A camera looks out of each side of a rescue robot's head and needs a pane against rain and dust.

- The printed head has a recess for it, 42 mm wide and 37 high, with 4 mm corner radii.
- The recess's floor lies 5 mm behind the head's face. It is a ledge 3 mm wide round an opening of 36 × 31 mm.
- The lens, 28 mm across, ends 4 mm behind the ledge's front.
- The pane should sit well back from the face, so that scrapes miss it.
- The cameras should not be conspicuous from outside.
- No load but spray and wiping.
- Four panes a year, replaceable when scratched.

At four a year, a flat pane cut from sheet is the cheapest thing to replace. Acrylic is clear enough to look through, light, and leaves the laser with a smooth edge that needs no polishing. A dark tint hides the camera; how much light it costs the picture has to be tested.

The pane is 41.4 × 36.4 mm with 4 mm corners, which leaves 0.3 mm all round in the recess for a printed edge that isn't quite true. It is glued to the ledge with neutral-cure silicone, which does acrylic no harm. To free a scratched pane, the head's shell is taken off and the silicone cut from behind, with a thin bent blade that reaches through the opening and in between pane and ledge. The 2.7 mm of overlap keeps the glue out of the 36 × 31 mm view.

A thickness of 2 mm is stiff over so small an opening. It also puts the outer face 3 mm behind the head's, where a flat wall can't scrape it. The lens stays 4 mm behind the pane.

The model, in CadQuery:

```python
"""Camera window. Its back lies on the ledge at z = 0, its outer face at z = 2.
x counts from the pane's middle, y up from the head's tilt axis, so the pane starts at y = 156.3."""

import cadquery as cq

EYE = (42, 62)
EYE_Z = 187
EYE_BAR = (193, 197)
PANE_T = 2

less = 0.3
low, high = EYE_Z - EYE[1] / 2 + less, EYE_BAR[0] - less

result = (
    cq.Workplane("XY", origin=(0, (low + high) / 2, 0))
    .rect(EYE[0] - 2 * less, high - low)
    .extrude(PANE_T)
    .edges("|Z")
    .fillet(4)
)
```
